- Front half of a treadmill actuator's gearbox; carries motor, screw nose and gears. 50,000 a year.
- Datum: screw axis in the front face; x to the motor, z to the screw's tip, mm.
- Rear housing: joint at z -17; M4 screws (-34.5, ±28), (10, ±36), (112, ±20); 4 mm dowels (-37, -12), (114, 6).
- Screw: bush 19 x 10 from z -1.5; thrust bearing 28 across, seat at z -1.6.
- Output gear: 62 across, z -16.5 to -7.
- 6 mm gear pins (35.05, -17.10), (65.05, -17.57), shims at z -5.8; 3 mm pin (63.98, 17.38).
- Motor (76, 0): bearing 28 x 8 from z 5; stator 85 across, 78 over its four flats, from z 26; M4 ties at radius 52.4, 132° and 312°.
- Motor leads: 12 mm sleeve at (97, -19).
- Pull on the thrust seat: 4.45 kN, 7 kN at stall, mostly to the middle screws.
- Grease inside, dust outside.

One piece has to hold the motor, the screw and the gear centres in line, and 50,000 a year pays for a die. I cast it in A380. The gear room has 2.3 mm walls, with 1.2° of draft outside and 2.5° inside. Bearing seats are cored 0.3 mm small per side, then bored; the joint face is milled.

The pull decides the inside. Four ribs fan out from the thrust seat to the nearest case screws. The middle pair widens from 7.5 to about 16 mm, the outer pair from 4 to 7.5. Each turns with a 2 mm radius into a 3 mm web across its screw boss; the middle pair pass the output gear's edge 1.2 mm clear. I estimate 105 MPa in these corners at rated pull. At stall that scales to 165, just over the alloy's yield of about 160, so a stall test must clear it.

The stator sits 11 mm deep in a milled cup and rests on eight ribs.

The part in build123d (millimetres):

```python
"""Front housing."""

import functools
import math
from build123d import *

AXIS_HEIGHT = 47.5
MOTOR = (76, 0)
SCREW = (0, 0)
CASE_LEFT, CASE_RIGHT, END_R = -43, 120, 240
CROWN_X, SIDE_R = 62, 760
SEAM = -17
SHOULDER_R, BLEND = 15, 1.5
WALL = 2.3
DRAFT_OUT, DRAFT_IN, STOCK = 1.2, 2.5, 0.3    # draft angles, and what is left for boring
CASE_SCREWS = [(x, side * y) for x, y in ((-34.5, 28), (10, 36), (112, 20)) for side in (-1, 1)]
CASE_THREAD, CASE_DRILL = 10.5, 12.5
DOWELS = [(-37, -12), (114, 6)]
DOWEL_D = 4
DOWEL_DEPTH = 5.6
PULL_RIBS = list(zip(CASE_SCREWS, (4, 4, 7.5, 7.5)))    # ends and widths, inside both castings: the middle screws take three quarters of a pull
KNEE_WIDTHS, KNEE_REACH, KNEE_WEB, KNEE_R, KNEE_END = (7.5, 7.5, 16, 16), 4.8, 3, 2, -13    # the front ribs end in webs across their screws' bosses
TAP_CORE_D, DOWEL_CORE_D, CORE_DEPTH = 2.7, 3.2, 10.5    # cast leads for the drills
LEAD_WAY, LEAD_WAY_D = (97, -19), 12        # sleeve that takes the motor's leads past the gears
EJECTOR_MARKS, EJECTOR_D = [(-31.5, 23), (-31.5, -23), (31, 34), (31, -34)], 7
CORNER_PAD = (110.5, 39)
BOSS_D, BOSS_HEIGHT, BOSS_BORE = 46.5, 11, 16.5
OUTER_GROOVE, INNER_GROOVE = (18.9, 21.5, 1.5), (14.2, 17.2, 4.5)    # radii and floor
SLOT_ANGLE, SLOT_WIDTH = 127, 3
RIB_PITCH, RIB_WIDTH, RIB_HEIGHT = 14.5, 2, 9
STATOR_D = 85
SEAT_FLATS = 79
STACK_FROM = 26
CUP_D, CUP_FLATS, CUP_HEIGHT = 89, 83.5, 37
TIE_R = 52.4
TIE_ANGLES = (132, 312)
TIE_BOSS_TOP = 9
TIE_THREAD = 10
TIE_DRILL = 12
SEAT_RIB_ANGLES = [a + b for a in (45, 135, 225, 315) for b in (-12, 12)]
SEAT_RIB_REACH = 4.5                    # in from the stator's rim: the earthed ribs keep as far from the end turns as the flats do
B6001 = (12, 28, 8, 17.1)
DRIVE_BEARING_Z = 5
PRESS = 0.015                           # a hole under its m6 pin
PULL = (15, 28, 4)
PULL_Z = -6
END_FLOAT, RING_PLAY = 0.4, 0.3         # the float takes up all the lengths' tolerances; only the shaft centres the thrust bearings
PULL_SEAT_FLOOR = PULL_Z + PULL[2] + END_FLOAT
NOSE_BUSH, NOSE_BUSH_Z = (15, 19, 10), -1.5
HELIX = 15
MOTOR_PINION, FIRST_WHEEL = (0.8, 10, 0.4), (0.8, 40, -0.4)
FIRST_PINION, SECOND_WHEEL = (1, 15, 0.3), (1, 45, -0.3)
SECOND_PINION, OUTPUT_WHEEL = (1.5, 12, 0.35), (1.5, 40, -0.35)
TAKE_OFF_WHEEL = (1, 45, 0.3)
PIN_D = 6
PIN_BOSS_FRONT = -5.8
PIN_DEPTH = 4.8
TAKE_OFF_DEPTH = 8.5
SENSOR_PIN_D = 3
tan = lambda degrees: math.tan(math.radians(degrees))


def polar(r, angle, about=(0, 0)):
    return about[0] + r * math.cos(math.radians(angle)), about[1] + r * math.sin(math.radians(angle))


def bearing_of(a, b):
    """The direction from a to b, in degrees."""
    return math.degrees(math.atan2(b[1] - a[1], b[0] - a[0]))


def pitch_r(gear, helix=0):
    return gear[0] * gear[1] / 2 / math.cos(math.radians(helix))


def third_corner(a, from_a, b, from_b):
    """The point at these distances from a and b, to the right of the way from a to b."""
    span = math.dist(a, b)
    return polar(from_a, bearing_of(a, b) - math.degrees(math.acos((from_a**2 + span**2 - from_b**2) / (2 * from_a * span))), a)


SECOND_AXIS = polar(pitch_r(SECOND_PINION) + pitch_r(OUTPUT_WHEEL), -26)
FIRST_AXIS = third_corner(SECOND_AXIS, pitch_r(FIRST_PINION) + pitch_r(SECOND_WHEEL), MOTOR, pitch_r(MOTOR_PINION, HELIX) + pitch_r(FIRST_WHEEL, HELIX))
TAKE_OFF_AXIS = polar(pitch_r(SECOND_WHEEL) + pitch_r(TAKE_OFF_WHEEL), 50, SECOND_AXIS)
GEAR_PINS = [FIRST_AXIS, SECOND_AXIS]
TIES = [polar(TIE_R, a, MOTOR) for a in TIE_ANGLES]
TAP_DRILL = {3: 2.5, 4: 3.3}


def polygon(points):
    """A face through (u, v) points; a third number rounds that corner."""
    with BuildSketch() as sketch:
        Polygon(*[p[:2] for p in points], align=None)
        for p in points:
            if len(p) > 2:
                fillet(sketch.vertices().sort_by_distance((*p[:2], 0))[0], p[2])
    return sketch.face()


def turned(profile, at=(0, 0), mode=Mode.ADD):
    """Revolves (radius, z) points about the upright axis through at."""
    return revolve(Pos(*at) * (Plane.XZ * polygon(profile)), Axis((*at, 0), (0, 0, 1)), mode=mode)


def drafted(plan, z0, z1, angle, mode=Mode.ADD):
    """Raises a plan from z0 to z1, up or down, narrowing by the draft angle."""
    solid = Solid.extrude(Pos(0, 0, z0) * plan, (0, 0, z1 - z0))
    sides = [f for f in solid.faces() if abs(f.normal_at().Z) < 0.5]
    add(solid.draft(sides, Plane((0, 0, z0), z_dir=(0, 0, z1 - z0)), angle), mode=mode)


def post(at, d, root, top, draft=DRAFT_IN, mode=Mode.ADD, blend=0):
    """A drafted round boss or core pin, d across at its top, blended into the face it stands on."""
    foot, sunk = d / 2 + abs(top - root) * tan(draft), root - math.copysign(0.3, top - root)
    skirt = [(foot, root, blend), (foot + blend + 0.1, root), (foot + blend + 0.1, sunk), (0, sunk)] if blend else [(foot, root), (0, root)]
    turned([(0, top), (d / 2, top), *skirt], at, mode)


def bore(at, d, mouth, floor, lead=0.4):
    """A flat-bottomed hole with a lead-in."""
    way = math.copysign(1, floor - mouth)
    turned([(0, mouth), (d / 2 + lead, mouth), (d / 2, mouth + way * lead), (d / 2, floor), (0, floor)], at, Mode.SUBTRACT)


def tapped(at, d, mouth, way, thread, drill=None):
    """A tapped hole, blind if it is drilled deeper than its thread."""
    r, core = d / 2, TAP_DRILL[d] / 2
    end = [(core, mouth + way * thread), (core, mouth + way * drill), (0, mouth + way * (drill + core / tan(70)))] if drill else [(0, mouth + way * thread)]
    turned([(0, mouth), (r + 0.2, mouth), (r, mouth + way * 0.2), (r, mouth + way * thread), *end], at, Mode.SUBTRACT)


def flatted(d, flats, at=(0, 0), four=False, corner=0):
    """A circle with two flats, or four."""
    with BuildSketch() as sketch:
        with Locations(at):
            Circle(d / 2)
            Rectangle(flats, flats if four else 2 * d, mode=Mode.INTERSECT)
        if corner:
            fillet(sketch.vertices(), corner)
    return sketch.face()


def oblong(at, length, width, angle=0, corner=0):
    with BuildSketch() as sketch:
        with Locations(at):
            Rectangle(length, width, rotation=angle)
        if corner:
            fillet(sketch.vertices(), corner)
    return sketch.face()


def slot(a, b, width):
    """Round-ended, between two centres."""
    with BuildSketch() as sketch:
        with Locations(((a[0] + b[0]) / 2, (a[1] + b[1]) / 2)):
            SlotCenterToCenter(math.dist(a, b), width, rotation=bearing_of(a, b))
    return sketch.face()


def case_plan(inset=0, right=CASE_RIGHT):
    """The gearbox's outline: two long arcs and two bowed ends."""
    with BuildSketch() as sketch:
        with Locations((CASE_LEFT + END_R, 0)):
            Circle(END_R - inset)
        with Locations(Pos(right - END_R, 0) * Rot(Z=180)):
            Circle(END_R - inset, mode=Mode.INTERSECT)
        for side in (1, -1):
            with Locations((CROWN_X, side * (AXIS_HEIGHT - SIDE_R))):
                Circle(SIDE_R - inset, mode=Mode.INTERSECT)
    return sketch.face()


def wall_boss(at, d):
    """A boss that runs into the nearest wall."""
    out = 0 if at[0] > CROWN_X else 180 if at[0] < 0 else math.copysign(90, at[1])
    return slot(at, polar(d, out, at), d)


def ear(r, spread, root_r, angle, about=(0, 0)):
    """A teardrop round a tie screw, whose flanks open by spread and end on a circle about the motor's axis."""
    x, y = TIE_R + r * math.sin(math.radians(spread)), r * math.cos(math.radians(spread))
    ahead = x * math.cos(math.radians(spread)) - y * math.sin(math.radians(spread))
    foot = polar(ahead - math.sqrt(max(ahead**2 - x * x - y * y + root_r**2, 0)), 180 - spread, (x, y))
    with BuildSketch() as sketch:
        with BuildLine():
            ThreePointArc((x, -y), (TIE_R + r, 0), (x, y))
            Polyline((x, y), foot, (foot[0], -foot[1]), (x, -y))
        make_face()
    return Pos(*about) * Rot(Z=angle) * sketch.face()


def prism(plan, z0, z1, mode=Mode.ADD):
    return extrude(Pos(0, 0, z0) * plan, abs(z1 - z0), dir=(0, 0, z1 - z0), mode=mode)


def case_body(inset, draft, right=CASE_RIGHT):
    """The front housing's tub, with broadly rounded long edges."""
    with BuildPart() as body:
        drafted(case_plan(inset, right), SEAM, -inset, draft)
        fillet(body.edges().group_by(Axis.Z)[-1].sort_by(SortBy.LENGTH)[-2:], SHOULDER_R - inset)
    return body.part


def seat_ribs(at, z0, z1, mode):
    """Ribs on whose ends the stator's corners rest."""
    for a in SEAT_RIB_ANGLES:
        drafted(oblong(polar(STATOR_D / 2, a, at), 2 * SEAT_RIB_REACH, 2 + 2 * abs(z1 - z0) * tan(1.5), a), z0, z1, 1.5, mode)


def front_pull_ribs():
    """Each fans out from the screw's boss, and sweeps round the output gear's edge into a web across the boss of its case screw"""
    top, ribs = PULL_Z + 0.3, []
    lean = (top - KNEE_END) * tan(DRAFT_IN)
    for (end, width), knee_width in zip(PULL_RIBS, KNEE_WIDTHS):
        r = math.hypot(*end) - KNEE_REACH
        half = [(PULL[1] / 2, width / 2), (r - KNEE_R, knee_width / 2), (r + 2 * KNEE_WEB, knee_width / 2)]
        with BuildPart() as rib:
            drafted(Rot(Z=bearing_of(SCREW, end)) * polygon([*[(x, -y) for x, y in half], *half[::-1]]), 0, KNEE_END, DRAFT_IN)
            turned([(0, 0), (r + KNEE_WEB - KNEE_END * tan(DRAFT_IN), 0), (r + KNEE_WEB, KNEE_END), (r + lean, KNEE_END), (r, top, KNEE_R), (0, top)], mode=Mode.INTERSECT)
        ribs.append(rib.part)
    return ribs


def front_outside():
    """Motor cup, ears, screw boss and ribs, blended into the tub; the blend runs out over the bowed end."""
    tub, flare = case_body(0, DRAFT_OUT, CASE_RIGHT + 6), 2 * (CUP_HEIGHT + 12) * tan(0.7)
    with BuildPart() as raised:
        drafted(flatted(CUP_D + flare, CUP_FLATS + flare, MOTOR), -12, CUP_HEIGHT, 0.7)
        for a in TIE_ANGLES:
            drafted(ear(5.3, 33, CUP_D / 2 - 1, a, MOTOR), -9, TIE_BOSS_TOP, DRAFT_OUT)
        post(SCREW, BOSS_D, -0.5, BOSS_HEIGHT, 2)
        for y in (-RIB_PITCH, 0, RIB_PITCH):
            drafted(oblong((26, y), 20, RIB_WIDTH + 2 * RIB_HEIGHT * tan(DRAFT_IN)), -0.5, RIB_HEIGHT, DRAFT_IN)
        post(CORNER_PAD, EJECTOR_D, -9, -1.5)
    with BuildPart() as outside:
        add(tub)
        add(raised.part)
        fillet(new_edges(tub, raised.part, combined=outside.part), BLEND)
        with Locations(Pos(CASE_RIGHT - END_R, 0, SEAM) * Rot(Z=180)):
            Cone(END_R, END_R - (CUP_HEIGHT + 1 - SEAM) * tan(DRAFT_OUT), CUP_HEIGHT + 1 - SEAM, align=(Align.CENTER, Align.CENTER, Align.MIN), mode=Mode.INTERSECT)
        fillet([e for e in outside.edges() if e.bounding_box().max.X < CASE_LEFT + 5 and e.center().Z > SEAM + 0.1], 0.6)
    return outside.part


@functools.cache
def front_casting():
    ribs = front_pull_ribs()
    with BuildPart() as gear_room:
        add(case_body(WALL, DRAFT_IN))
        fillet([e for e in gear_room.edges() if e.bounding_box().size.X < 5 and e.center().Z > SEAM + 0.1], 1)
        for at, d in [*((at, 8) for at in CASE_SCREWS), *((at, 7.6) for at in DOWELS)]:
            drafted(wall_boss(at, d + 2 * -SEAM * tan(DRAFT_OUT)), 0, SEAM, DRAFT_OUT, Mode.SUBTRACT)
        post(SCREW, 35, -WALL, PULL_Z, mode=Mode.SUBTRACT, blend=1)
        add(ribs, mode=Mode.SUBTRACT)
        for at in GEAR_PINS:
            post(at, 11.5, -WALL, PIN_BOSS_FRONT, mode=Mode.SUBTRACT, blend=1)
        post(TAKE_OFF_AXIS, 6.5, -WALL, SEAM, 1.5, Mode.SUBTRACT, blend=1)
        for at in TIES:
            post(at, 7.5, 0, -6.5, mode=Mode.SUBTRACT)
    with BuildPart() as motor_room:
        drafted(flatted(STATOR_D - 0.5, SEAT_FLATS - 0.5, MOTOR, corner=4), CUP_HEIGHT, 0, 1.5)
        fillet(motor_room.edges().group_by(Axis.Z)[0], 1)
        seat_ribs(MOTOR, -1, STACK_FROM + 0.3, Mode.SUBTRACT)
        post(MOTOR, B6001[1] + 6, 0, DRIVE_BEARING_Z + B6001[2], mode=Mode.SUBTRACT, blend=1)
    with BuildPart() as grooves:
        for inner, outer, floor in (OUTER_GROOVE, INNER_GROOVE):
            lean = (BOSS_HEIGHT - floor) * tan(DRAFT_IN)
            turned([(inner, BOSS_HEIGHT), (inner + lean, floor, 0.5), (outer - lean, floor, 0.5), (outer, BOSS_HEIGHT)])
        spokes = (INNER_GROOVE[0] + INNER_GROOVE[1]) / 2
        for a in (0, 180):
            drafted(oblong(polar(spokes, a), 4.6, 2.6), INNER_GROOVE[2], BOSS_HEIGHT, DRAFT_IN, Mode.SUBTRACT)
            post(polar(spokes, a + 90), 5, INNER_GROOVE[2], BOSS_HEIGHT, mode=Mode.SUBTRACT)
        drafted(oblong(polar(21, SLOT_ANGLE), 11, SLOT_WIDTH, SLOT_ANGLE), BOSS_HEIGHT, INNER_GROOVE[2] + 0.6, DRAFT_IN)
        drafted(oblong(polar(23, SLOT_ANGLE), 6.4, SLOT_WIDTH - 0.1, SLOT_ANGLE), BOSS_HEIGHT, 1, DRAFT_IN)
    with BuildPart() as casting:
        add(front_outside())
        for at in EJECTOR_MARKS:
            post(at, EJECTOR_D, -1.5, 0.3, 10)
        add([gear_room.part, motor_room.part, grooves.part], mode=Mode.SUBTRACT)
        for a in TIE_ANGLES:    # cores the ears out from inside
            drafted(oblong(polar(TIE_R - 6.5, a, MOTOR), 4.6, 12, a, 2), -8, TIE_BOSS_TOP - WALL, 3, Mode.SUBTRACT)
        post(LEAD_WAY, LEAD_WAY_D + 0.1, 0, -WALL, 1.5, Mode.SUBTRACT)
        # cored for boring
        r, floor = (PULL[1] + RING_PLAY) / 2 - STOCK, PULL_SEAT_FLOOR - STOCK
        pull_seat = [(r, PULL_Z), (r - 0.25, floor), (NOSE_BUSH[1] / 2 - STOCK, floor)]
        floor = NOSE_BUSH_Z + NOSE_BUSH[2] - STOCK
        neck = [(NOSE_BUSH[1] / 2 - STOCK - 0.45, floor), (BOSS_BORE / 2 + 0.15, floor), (BOSS_BORE / 2, BOSS_HEIGHT)]
        turned([(0, PULL_Z), *pull_seat, *neck, (0, BOSS_HEIGHT)], SCREW, Mode.SUBTRACT)
        r, mouth, floor = B6001[1] / 2 - STOCK, DRIVE_BEARING_Z + B6001[2], DRIVE_BEARING_Z + STOCK
        turned([(0, mouth), (r, mouth), (r - 0.4, floor), (11.8, floor), (11.5, 0), (6.6, 0), (6.45, -WALL), (0, -WALL)], MOTOR, Mode.SUBTRACT)
        for at in CASE_SCREWS:
            post(at, TAP_CORE_D, SEAM, SEAM + CORE_DEPTH, 1.5, Mode.SUBTRACT)
        for at in DOWELS:
            post(at, DOWEL_CORE_D, SEAM, SEAM + CORE_DEPTH, 1.5, Mode.SUBTRACT)
        for at in TIES:
            post(at, TAP_CORE_D, TIE_BOSS_TOP, TIE_BOSS_TOP - CORE_DEPTH, 1.5, Mode.SUBTRACT)
    return casting.part


@functools.cache
def make_front_housing():
    with BuildPart() as housing:
        add(front_casting())
        prism(flatted(STATOR_D, SEAT_FLATS, MOTOR), CUP_HEIGHT, STACK_FROM, Mode.SUBTRACT)
        bore(MOTOR, B6001[1], DRIVE_BEARING_Z + B6001[2], DRIVE_BEARING_Z, 0.5)
        bore(SCREW, PULL[1] + RING_PLAY, PULL_Z, PULL_SEAT_FLOOR, 0.5)
        bore(SCREW, NOSE_BUSH[1], PULL_SEAT_FLOOR, NOSE_BUSH_Z + NOSE_BUSH[2], 0.3)
        for at in GEAR_PINS:
            bore(at, PIN_D, PIN_BOSS_FRONT, PIN_BOSS_FRONT + PIN_DEPTH)
        bore(TAKE_OFF_AXIS, SENSOR_PIN_D - PRESS, SEAM, SEAM + TAKE_OFF_DEPTH, 0.3)
        for at in DOWELS:
            bore(at, DOWEL_D - PRESS, SEAM, SEAM + DOWEL_DEPTH, 0.3)
        for at in CASE_SCREWS:
            tapped(at, 4, SEAM, 1, CASE_THREAD, CASE_DRILL)
        for at in TIES:
            tapped(at, 4, TIE_BOSS_TOP, -1, TIE_THREAD, TIE_DRILL)
    return housing.part


result = make_front_housing()
```
